Braces set how far the legs of an instrument stand spread. Each is a tube with this rod sliding in it.

Interfaces:
1. The tube has a 10.4 mm bore and runs from 15 to 275 mm from the upper pivot; a plug fills it down to 29 mm. One side has a slot 5 mm wide, from 77 to 144.5 mm.
2. The lower pivot's eye ends 15 mm from its pivot, with a plug 5.9 mm across and 14 long to be bonded into the rod.
3. A clamping knob with an M4 stud passes through the slot and reaches 3 mm past the tube's axis.

Function: pivot to pivot, the brace goes from 305 to 360 mm. A 3 mm pin must end the travel at 360 even when the knob has been taken out. The pull reaches 160 N.

Made for 200 stands a year, three in each.

A solid 10 mm bar of 6061-T6 slides in the 10.4 mm bore and has enough metal for threads across it. It is sawn to 250 mm and drilled. With the brace shut, its upper end stops 11 mm short of the tube's plug; fully drawn, 180 mm still lies inside the tube.

The slot places the cross holes. The M4 hole is 211 mm from the lower end, so the knob's stud meets the slot's upper end at 305 mm. The pin's hole is 9 mm nearer the lower end. At 360 mm the pin meets the slot's lower end, while the stud is still 8.5 mm away. The stop therefore works without the knob.

The thread runs right through, and the stud fills 8 mm of it. At that hole about 39 mm² remains, so 160 N gives about 4 MPa; the pin sees 23 MPa in shear. A 6 mm socket, 15 mm deep, takes the eye's plug. Anodising is masked at thread and pin hole.

The part in build123d (millimetres):

```python
"""Brace rod. The wing knob screws into the rod and pinches the tube's wall between the rod and a saddle under the knob's shoulder. A pressed pin ends the leg's spread, even with the knob taken out.
Z = 0 is the rod's lower end, 15 mm from the lower pivot; Z runs toward the upper pivot."""

from math import radians, tan
from build123d import *

CROSS_PIN = 3
PIN_PRESS = 0.02
ROD_D = 10
BRACE_SHUT = 305
EYE_END = 15
EYE_PLUG = 14
ROD_SOCKET = 6
LOCK_AT = 79
ROD_LENGTH = 250
BRACE_PIN_AT = 9
UP, DOWN = (0, 0, 1), (0, 0, -1)


def cut_holes(profile, mouths, out=UP):
    """Cuts a hole of (diameter, depth) corners at each mouth; out points away from the metal."""
    corners = [(0, 0, -profile[0][1]), *[(d / 2, 0, -z) for d, z in profile]] + [(0, 0, -profile[-1][1])] * (profile[-1][0] > 0)
    tool = Solid.revolve(Face(Wire.make_polygon(corners)), 360, Axis.Z)
    add([tool.moved(Location(Plane(mouth, z_dir=out))) for mouth in mouths], mode=Mode.SUBTRACT)


def plain(d, depth, above=0):
    return [(d, -above), (d, depth)]


def drilled(d, depth, above=0, point=140):
    return plain(d, depth, above) + [(0, depth + d / 2 / tan(radians(point / 2)))]


ROD_KNOB_Z = BRACE_SHUT - EYE_END - LOCK_AT
ROD_PIN_Z = ROD_KNOB_Z - BRACE_PIN_AT

with BuildPart() as rod:
    Cylinder(ROD_D / 2, ROD_LENGTH, align=(Align.CENTER, Align.CENTER, Align.MIN))
    cut_holes(plain(4, ROD_D), [(0, ROD_D / 2, ROD_KNOB_Z)], (0, 1, 0))
    cut_holes(plain(CROSS_PIN - PIN_PRESS, ROD_D), [(0, ROD_D / 2, ROD_PIN_Z)], (0, 1, 0))
    cut_holes(drilled(ROD_SOCKET, EYE_PLUG + 1, point=118), [(0, 0, 0)], DOWN)

result = rod.part
```
